Design the rim for a tow tractor's drive tyre; 120 a year, plus spares, since dealers exchange it together with the tyre.

The tyre is a press-on type: a steel band 5 mm thick, 165.1 mm bore and 127 mm wide. The rim goes on a hub with a 69.94 mm pilot, whose flange, 116 mm across and 18 mm thick, offers a face 15 mm to the gear side of the wheel's middle. It has six M10 threads on a 94 mm circle. The bolts are M10 × 45 and are reached from the other side, from which the rim is also pulled off over a shaft nut 57 mm across its tabs.

Fork plates stand 70 mm from the wheel's middle on both sides. The wheel carries 6 kN, and the brake turns it with up to 360 Nm. Floors are dry and indoors.

The tyre's band is held by its press fit alone, so the outside is turned to 165.19 mm, 0.09 mm over the band's bore, and knurled. On a stiff rim that stretches the band by 115 MPa and presses it on with 115 × 5 / 82.6 = 7 MPa. At a friction of 0.12 this holds over 4 kNm, far above the brake's 360 Nm.

S235 bar suits the job, as turning and drilling make every surface and no tooling is needed.

A web 30 mm thick sits in the middle of the width, directly under the load. It seats on the hub's flange and leaves the bolts 15 mm of thread. Both sides are dished. One hollow takes the flange, and the other gives a socket access to the bolt heads. The wall that carries the tyre tapers from 18 mm at the web to 10 mm at the edge, since bending fades outward. The 70 mm bore passes the shaft nut freely.

The model, in build123d:

```python
"""Drive rim. Carries the press-on tyre. With the fork plate on the bolt heads' side off, it is unbolted and slides off over the shaft nut."""

import math
from build123d import *

INCH = 25.4
WHEEL_W = 127
HUB_D = 6.5 * INCH
TYRE_FIT = 0.09
RIM_WEB_X = 15
HUB_PILOT = 70
WHEEL_BOLTS = (94, 6)
DOWN = (Align.CENTER, Align.CENTER, Align.MAX)
CLEAR = {3: 3.4, 4: 4.5, 5: 5.5, 6: 6.6, 8: 9, 10: 11, 12: 13.5, 16: 17.5}


def sin(a):
    return math.sin(math.radians(a))


def cos(a):
    return math.cos(math.radians(a))


def polar(r, a, centre=(0, 0)):
    return centre[0] + r * cos(a), centre[1] + r * sin(a)


def circle_of(d, count, first=0, centre=(0, 0)):
    return [polar(d / 2, first + 360 * k / count, centre) for k in range(count)]


def outline(corners, plane=Plane.XY):
    """A face through corners (u, v) or (u, v, radius)."""
    turn = sum(a[0] * b[1] - b[0] * a[1] for a, b in zip(corners, [*corners[1:], corners[0]]))
    with BuildSketch() as sketch:
        Polygon(*[tuple(c[:2]) for c in corners][::1 if turn > 0 else -1], align=None)
        for c in corners:
            if len(c) > 2 and c[2]:
                fillet(sketch.vertices().sort_by_distance((c[0], c[1], 0))[0], c[2])
    return plane * sketch.face()


def holes(places, d, plane=Plane.XY, depth=None):
    """Plain holes: right through, or to a depth below the plane."""
    with Locations(plane), Locations(*places):
        Cylinder(d / 2, depth or 3000, align=DOWN if depth else Align.CENTER, mode=Mode.SUBTRACT)


def turned(profile):
    """Revolves (radius, z) corners about z."""
    revolve(outline(profile, Plane.XZ), Axis.Z)


WHEEL_BOLT_HOLES = circle_of(*WHEEL_BOLTS, 30)


def drive_rim_profile():
    r, w, bore = (HUB_D + TYRE_FIT) / 2, WHEEL_W / 2, HUB_PILOT / 2
    half = [(bore, RIM_WEB_X - 1), (bore + 1, RIM_WEB_X), (r - 18, RIM_WEB_X), (r - 10, w), (r - 1, w), (r, w - 3)]
    return [*((u, -z) for u, z in half), *reversed(half)]


with BuildPart() as rim:
    turned(drive_rim_profile())
    holes(WHEEL_BOLT_HOLES, CLEAR[10])

result = rim.part
```
